- Running rail for a storage shuttle, one on each side of a rack aisle; 2,500 mm lengths, 1,200 a year.
- Datum: the rack's post face, and the rail's base. Distances run into the aisle and up.
- Top running face at 115 mm. The wheel's tyre covers 33 to 66 mm from the post and loads it with up to 600 N, and rolls at 5 m/s.
- A side roller, 20 mm high, runs on a vertical face 64 mm from the post, at heights 88 to 108.
- A safety block on the shuttle reaches to 56 mm from the post (its screw heads to 50), with its top at 80 mm. It must pass freely, yet catch the rail if the shuttle lifts.
- M10 bolts to the posts, at heights 25 and 85, and 133, 253 and 373 mm from each end.
- One rail of each pair takes a 12 mm code tape at height 54, read from the aisle.
- Dry, dusty warehouse.

Wheel, side roller and safety block all want faces on one constant section, so I roll-form it from 2.5 mm galvanised coil and punch the 11 mm bolt holes. The zinc serves as the finish.

The top is flat for about 40 mm, from 20 to 59 mm from the post. That carries 26 of the tyre's 33 mm; the other 7 mm hang over the inner bend. At its inner edge the sheet turns down 32 mm. That lip does three jobs: it stiffens the free edge under the wheel, gives the roller its track, and ends at 83 mm, so the safety block passes 3 mm below and catches it if the shuttle tips.

The outer web lies on the posts. Between the two bolt rows it steps 4 mm into the aisle, which leaves a flat 12.6 mm high for the tape, clear of the bolts. The foot is folded back up, so its raw edge points up. The lip's raw edge does point down, at 83 mm, where hands grip the rail, so the coil's slit edges must be deburred before forming.

The wheel runs some way inboard of the web, so the bend at the top outer corner works hardest. I want that tested under a standing wheel.

CAD program (FreeCAD, mm):

```python
"""Rail, as it lies on the +x side of the aisle.

x runs from the aisle's middle toward the post, whose face is at x = 574; z runs up from the base, 0.3 mm under the foot's bend;
y runs along the rail, from -850 to 1650.
"""

import math
import FreeCAD as App
import Part
from FreeCAD import Vector

X = Vector(1, 0, 0)
Y = Vector(0, 1, 0)
RAIL_T, RAIL_TOP, RAIL_IN, RAIL_OUT = 2.5, 115, 510, 574
RAIL_FROM, RAIL_LENGTH = -850, 2500
RAIL_GROOVE, RAIL_LIP, RAIL_TRACK = 4, 32, 45
RAIL_HOLE_D, RAIL_HOLE_FIRST, RAIL_HOLE_PITCH, RAIL_HOLE_Z = 11, 133, 120, (25, 85)
RAIL_HOLE_Y = [end + s * (RAIL_HOLE_FIRST + k * RAIL_HOLE_PITCH) for end, s in ((RAIL_FROM, 1), (RAIL_FROM + RAIL_LENGTH, -1)) for k in range(3)]


def bent(middle, t, radius):
    """The section of bent sheet along the corners of its middle line."""
    points = [Vector(x, 0, z) for x, z in middle]
    r = radius + t / 2
    edges = []
    last = points[0] + (points[0] - points[1]).cross(Y).normalize() * (t / 2)
    # out along one side of the sheet and back along the other
    for path in (points, points[::-1]):
        start = path[0] + (path[1] - path[0]).cross(Y).normalize() * (t / 2)
        edges.append(Part.LineSegment(last, start).toShape())
        last = start
        for before, corner, after in zip(path, path[1:], path[2:]):
            u = (corner - before).normalize()
            v = (after - corner).normalize()
            half = u.getAngle(v) / 2
            reach = r * math.tan(half)
            a = corner - u * reach + u.cross(Y) * (t / 2)
            b = corner + v * reach + v.cross(Y) * (t / 2)
            crown = corner + (v - u).normalize() * (r / math.cos(half) - r) + (u + v).normalize().cross(Y) * (t / 2)
            edges.append(Part.LineSegment(last, a).toShape())
            edges.append(Part.Arc(a, crown, b).toShape())
            last = b
        end = path[-1] + (path[-1] - path[-2]).cross(Y).normalize() * (t / 2)
        edges.append(Part.LineSegment(last, end).toShape())
        last = end
    return Part.Face(Part.Wire(edges))


RAIL_LINE = [(RAIL_IN + RAIL_T / 2, RAIL_TOP - RAIL_LIP), (RAIL_IN + RAIL_T / 2, RAIL_TOP - RAIL_T / 2), (RAIL_IN + RAIL_TRACK, RAIL_TOP - RAIL_T / 2),
             *((RAIL_OUT - RAIL_T / 2 - deep * RAIL_GROOVE, z) for deep, z in ((0, 102), (0, 73), (1, 61), (1, 47), (0, 38), (0, 12))), (559, 0), (548, 13)]

section = bent(RAIL_LINE, RAIL_T, RAIL_T)
section.translate(Y * RAIL_FROM)
rail = section.extrude(Y * RAIL_LENGTH)
holes = [Part.makeCylinder(RAIL_HOLE_D / 2, RAIL_T, Vector(RAIL_OUT, y, z), X * -1) for y in RAIL_HOLE_Y for z in RAIL_HOLE_Z]

result = rail.cut(holes)
Part.show(result)
```
